We need a cover for the service opening at the back of a robot's base drum. Staff take it off to reach the battery and the power tray; no lead is attached to it. Measure x backward and y sideways from the robot's upright axis, and z from the floor.

The opening is 200 wide and 232 high with 12 mm corners, centred at y = 0, z = 182. The drum is rotomoulded in PA6, with a 4 mm wall. Its outside follows |x/a|ⁿ + |y/b|ⁿ = 1, with (a, b, n):
- z = 50: 316, 285, 3.1
- z = 80: 322, 288, 3.1
- z = 130: 325, 289, 3.1
- z = 200: 321, 289, 3
- z = 270: 312, 288, 2.8
- z = 310: 305, 287, 2.7

M3 threads sit square to that surface; their axes pass through y = ±108, z = 92 and 272 at 2.5 mm outside it. Sensor rims 24 mm across stand at y = ±135, z = 152, and the drum rounds over above z = 317. Expect knocks from feet and mops. Quantity: 20 a year.

The drum curves both ways, so a flat or singly bent sheet would gape at the edges. At 20 a year a forming tool is hard to justify, and a nylon powder print in PA12 takes the curve directly.

The door is a 2.5 mm shell whose inner face is the drum's outer surface. It laps the opening by 15 mm all round, which makes it 230 × 262 mm with 27 mm corners. The lap covers the threads, which lie about 7.5 mm outside the opening's sides, and leaves 8 mm to the sensor rims. The top edge ends at z = 313, just below the drum's rounded shoulder.

Four 5.5 mm holes, square to the surface, take M3 × 8 button-head screws on washers 9 mm across and 0.8 mm thick. The holes are wide because the drum's PA6 grows about 0.5% more than the door's PA12 as both take up moisture from the air. Over the 281 mm between diagonal screws that is 1.4 mm, or 0.7 mm at each hole. A plain 3.4 mm hole would give 0.2 mm; these give 1.25 mm, which leaves 0.55 mm for errors in printing and drilling. The washers cover the holes even when a screw stands against one side. With no hinge or lead, the door lifts straight off and leaves the full opening clear. It is sanded and painted to match the drum.

The part in build123d (millimetres):

```python
"""Door. Covers the way to the battery and the power tray; no lead goes to it"""

import math
from bisect import bisect
from functools import cache
from itertools import accumulate
from build123d import *

PRINT_WALL = 2.5
DRUM = ((10, -294, 294, 272, 3.1), (50, -316, 316, 285, 3.1), (80, -322, 322, 288, 3.1), (130, -325, 325, 289, 3.1),
        (200, -321, 321, 289, 3), (270, -312, 312, 288, 2.8), (310, -305, 305, 287, 2.7), (330, -303, 303, 286, 2.7))
DOOR_Z, DOOR_OPENING, DOOR_LAP, DOOR_SCREWS = 182, (200, 232, 12), 15, (216, 180)  # battery and power tray come out at the back of the drum
DOOR_HOLE = 5.5  # for M3 screws on 9 mm washers; the wide hole lets the drum swell


def profile_of(rows):
    """The sizes at a fraction of the way along rows, on curves that pass through them and never overshoot; and fractions that crowd where they turn."""
    steps = [math.hypot(b[0] - a[0], max(abs(v - u) for u, v in zip(a[1:5], b[1:5]))) for a, b in zip(rows, rows[1:])]
    rates = [[(v - u) / h for u, v in zip(a, b)] for a, b, h in zip(rows, rows[1:], steps)]
    slopes = [rates[0], *([2 * p * q / (p + q) if p * q > 0 else 0 for p, q in zip(a, b)] for a, b in zip(rates, rates[1:])), rates[-1]]
    run = [0, *accumulate(steps)]

    @cache
    def sizes(fraction):
        k = min(max(bisect(run, fraction * run[-1]) - 1, 0), len(steps) - 1)
        t, h = (fraction * run[-1] - run[k]) / steps[k], steps[k]
        return [(1 + 2 * t) * (1 - t) ** 2 * a + t * (1 - t) ** 2 * h * p + t * t * (3 - 2 * t) * b + t * t * (t - 1) * h * q
                for a, b, p, q in zip(rows[k], rows[k + 1], slopes[k], slopes[k + 1])]

    fine = [k / 400 for k in range(401)]
    spacing = [min(h / 2.5 + 0.25 * max(a - f * run[-1], f * run[-1] - a - h, 0) for a, h in zip(run, steps)) for f in fine]
    count = [0, *accumulate(run[-1] / 400 / s for s in spacing[1:])]
    total = round(count[-1])
    marks = [(bisect(count, c := count[-1] * k / total) - 1, c) for k in range(1, total)]
    return sizes, [0, *((i + (c - count[i]) / (count[i + 1] - count[i])) / 400 for i, c in marks), 1]


def oval_point(x0, x1, y0, y1, fullness, angle, widest=None):
    """A point of the full oval that fills x0..x1 and y0..y1 and is widest at x = widest; fullness may be (toward x1, toward x0)."""
    c, s, widest = math.cos(angle), math.sin(angle), (x0 + x1) / 2 if widest is None else widest
    n = fullness[c < 0] if isinstance(fullness, tuple) else fullness
    r = (abs(c) ** n + abs(s) ** n) ** (-1 / n)
    return widest + r * c * (x1 - widest if c > 0 else widest - x0), (y0 + y1) / 2 + r * s * (y1 - y0) / 2


def sculpt(rows, wall=0.0, ends=(0, 0), widest=None, warp=None, half=0, points=36):
    """A smooth solid through rows along Z, or the body that lies wall inside it; ends shift its two end faces.
    warp moves each point of the skin; half (1 or -1) gives only that side of x = widest, and a little more."""
    rows = [r if len(r) == 6 else (*r[:3], -r[3], r[3], r[4]) for r in rows]
    sizes, marks = profile_of(rows)

    def plain(f, angle):
        z, *box, n = sizes(f)
        return Vector(*oval_point(*box, n, angle, widest), z)

    def normal(skin, f, angle):
        return (skin(f, angle + 0.01) - skin(f, angle - 0.01)).cross(skin(f + 0.002, angle) - skin(f - 0.002, angle)).normalized()

    def outside(f, angle):
        return warp(plain(f, angle), normal(plain, f, angle)) if warp else plain(f, angle)

    if half:
        angles = [math.radians(90 - 90 * half + (96 + bool(wall) * 3) * (2 * k / points - 1)) for k in range(points + 1)]
    else:
        angles = [math.tau * k / points for k in range(points)]
    wires = []
    for f in marks:
        ring = [outside(f, a) - normal(outside, f, a) * wall if wall else outside(f, a) for a in angles]
        if f in (0, 1):
            ring = [Vector(p.X, p.Y, sizes(f)[0] + ends[int(f)]) for p in ring]
        elif not all(rows[0][0] + ends[0] + 0.1 < p.Z < rows[-1][0] + ends[1] - 0.1 for p in ring):
            continue
        edge = Edge.make_spline(ring, periodic=not half, parameters=list(range(points + 1)))
        wires.append(Wire([edge, Edge.make_line(ring[-1], ring[0])] if half else [edge]))
    return Solid.make_loft(wires)


def on_skin(body, start, way):
    """The place where a line from start first meets body; its z points out of the body."""
    point, normal = min(body.find_intersection_points(Axis(start, way)), key=lambda hit: (hit[0] - Vector(start)).length)
    normal = normal if normal.dot(Vector(way)) < 0 else -normal
    return facing(point, normal, Vector(0, 0, 1).cross(normal))


def facing(point, way, across=None):
    """The place at point whose z runs along way."""
    return Location(Plane(point, x_dir=across, z_dir=way))


def backward(x, y, z):
    return facing((x, y, z), (1, 0, 0), (0, 1, 0))


def corners(length, width):
    return [Pos(i * length / 2, j * width / 2) for i in (-1, 1) for j in (-1, 1)]


def rounds(places, d, z0, z1, mode=Mode.ADD):
    """Cylinders of diameter d from z0 to z1 along the z of each place, in the part being built."""
    return add([Solid.make_cylinder(d / 2, abs(z1 - z0), Plane(p * Pos(0, 0, min(z0, z1)))) for p in places], mode=mode)


def bores(places, d, z0, z1):
    return rounds(places, d, z0, z1, Mode.SUBTRACT)


def slabs(places, size, z0, z1, mode=Mode.ADD):
    """Prisms of a rounded rectangle (length, width, corner) along the z of each place, in the part being built."""
    with BuildSketch(mode=Mode.PRIVATE) as outline:
        RectangleRounded(*size)
    return add([Solid.extrude(p * Pos(0, 0, z0) * outline.face(), Plane(p).z_dir * (z1 - z0)) for p in places], mode=mode)


@cache
def drum_skin(wall=0):
    return sculpt(DRUM, wall, points=48)


@cache
def door_screws():
    return [on_skin(drum_skin(-PRINT_WALL), (400, p.position.X, DOOR_Z + p.position.Y), (-1, 0, 0)) for p in corners(*DOOR_SCREWS)]


DOOR = backward(0, 0, DOOR_Z)

length, height, corner = DOOR_OPENING
with BuildPart() as part:
    slabs([DOOR], (length + 2 * DOOR_LAP, height + 2 * DOOR_LAP, corner + DOOR_LAP), 280, 340)
    add(drum_skin(-PRINT_WALL), mode=Mode.INTERSECT)
    add(drum_skin(), mode=Mode.SUBTRACT)
    bores(door_screws(), DOOR_HOLE, -5, 3)

result = part.part
```
